- Control boxes on rented walking trainers get scraped by door frames and chairs. This part takes the scrapes on the side wall, next to the plate that carries the box.
- It sits on the outside of a flat, painted nylon wall. Datum: the wall's front edge, where it meets the plate, and the box's lower edge.
- The wall is flat for 64 mm rearward. It is 156 mm high at the front edge, and falls to 142 mm at the flat's rear end.
- On one side a push button's 24 mm collar is centred 53 mm rearward and 112 mm up. Stay clear of it.
- The same piece serves left and right.
- No screws may enter the wall; wiring lies behind it.
- Loads are glancing knocks only. Wiped with disinfectant.
- 200 a year.

With no screws allowed, the guard is glued on, so it needs a flat back and enough area. A full plate would hide the wall and use more material than the edges need. I make it a C-shaped frame, open toward the plate, with a band 14 mm wide. That still gives about 2,200 mm² to glue.

It is 118 mm high and reaches 40 mm rearward, which leaves 1 mm to the button's collar. Being symmetrical about its mid height, it fits either side.

The band stands 4 mm proud. Its outer edges are rounded to 3 mm, so a door frame slides off instead of catching, and the rear corners have an 18 mm radius.

I print it in PA12 and dye it rather than paint it: a scratch then shows less. It does not shelter the button, which stands further out.

The part in CadQuery (millimetres):

```python
"""Box guard. The origin lies on the wall's front edge, at the guard's mid height, 72 above the box's lower edge; x points forward, y along the height, z out of the wall."""

import cadquery as cq

GUARD_D = 40
GUARD_H = 118
GUARD_BAND = 14
GUARD_T = 4

opening = (
    cq.Workplane("XY")
    .rect(2 * (GUARD_D - GUARD_BAND), GUARD_H - 2 * GUARD_BAND)
    .extrude(GUARD_T)
    .edges("|Z")
    .fillet(4)
)
front_half = cq.Workplane("XY").box(
    2 * GUARD_D, 2 * GUARD_H, 4 * GUARD_T, centered=(False, True, True)
)

guard = (
    cq.Workplane("XY")
    .rect(2 * GUARD_D, GUARD_H)
    .extrude(GUARD_T)
    .edges("|Z")
    .fillet(GUARD_BAND + 4)
    .cut(opening)
    .faces(">Z")
    .edges()
    .fillet(GUARD_T - 1)
    .cut(front_half)
)

result = guard
```
